- One of two beams in the base of a floor-standing vacuum plasma cleaner. Together they carry the vacuum pump.
- Ends: they meet two base rails, 40 mm high, with 918 mm between their inner faces. Beam and rails must be level on top, because a 1 mm floor sheet lies over both.
- Pump: two rubber buffers of 40 mm diameter stand on that sheet, 103 mm to either side of the beam's middle. Each has an M8 socket, 10 mm deep, facing down.
- Access: only from below. The rails' undersides are 111 mm above the workshop floor.
- Load: the pump weighs 69 kg, and up to two thirds of it rests on one beam, so 230 N at each buffer.
- Surroundings: indoors, 15 to 35 °C, with some oil drips.
- Quantity: 120 a year.

The beam has to span 918 mm, lie level with 40 mm rails and let two buffers be bolted from below. Square S235 tube, 40 x 40 x 1.5, does this with only sawing and drilling. It is welded between the rails and powder coated.

Each buffer has a 9 mm hole in the top wall and a 19 mm hole under it in the bottom wall. The larger hole lets the 17.8 mm head of a flanged M8 screw into the tube, so the screw clamps only the top wall and the floor sheet. A screw through the whole tube would pull its walls together. With 2.5 mm to clamp, a 12 mm screw enters the 10 mm socket by 9.5 mm.

Taken as simply supported, the beam sees 230 N x 356 mm = 82 N m. At the drilled section that gives about 45 MPa, far below the steel's 235 MPa.

The model, in FreeCAD:

```python
"""Pump beam."""

import FreeCAD as App
import Part
from FreeCAD import Vector

WIDTH = 1000
HALF = WIDTH / 2
SKIN = 1
TUBE, TUBE_WALL, TUBE_R = 40, 1.5, 3
KEY_HOLE = 19  # lets a flanged screw through the lower wall
POST_X = HALF - SKIN - TUBE / 2
BEAM_L = 2 * POST_X - TUBE
PUMP_FEET = (340, 206)
CLEARANCE = {3: 3.4, 4: 4.5, 5: 5.5, 6: 6.6, 8: 9}  # ISO 273, medium

BUFFER_HOLES = [(-PUMP_FEET[1] / 2, 0), (PUMP_FEET[1] / 2, 0)]


def rounded_bar(length, size, radius):
    bar = Part.makeBox(length, size, size, Vector(-length / 2, -size / 2, -size / 2))
    long_edges = [e for e in bar.Edges if e.BoundBox.XLength > length / 2]
    return bar.makeFillet(radius, long_edges)


def square_tube(length):
    outer = rounded_bar(length, TUBE, TUBE_R)
    inner = rounded_bar(length, TUBE - 2 * TUBE_WALL, TUBE_R - TUBE_WALL)
    return outer.cut(inner)


beam = square_tube(BEAM_L)
for x, y in BUFFER_HOLES:
    beam = beam.cut(Part.makeCylinder(CLEARANCE[8] / 2, TUBE, Vector(x, y, 0)))
    beam = beam.cut(Part.makeCylinder(KEY_HOLE / 2, TUBE, Vector(x, y, -TUBE)))

result = beam
Part.show(result)
```
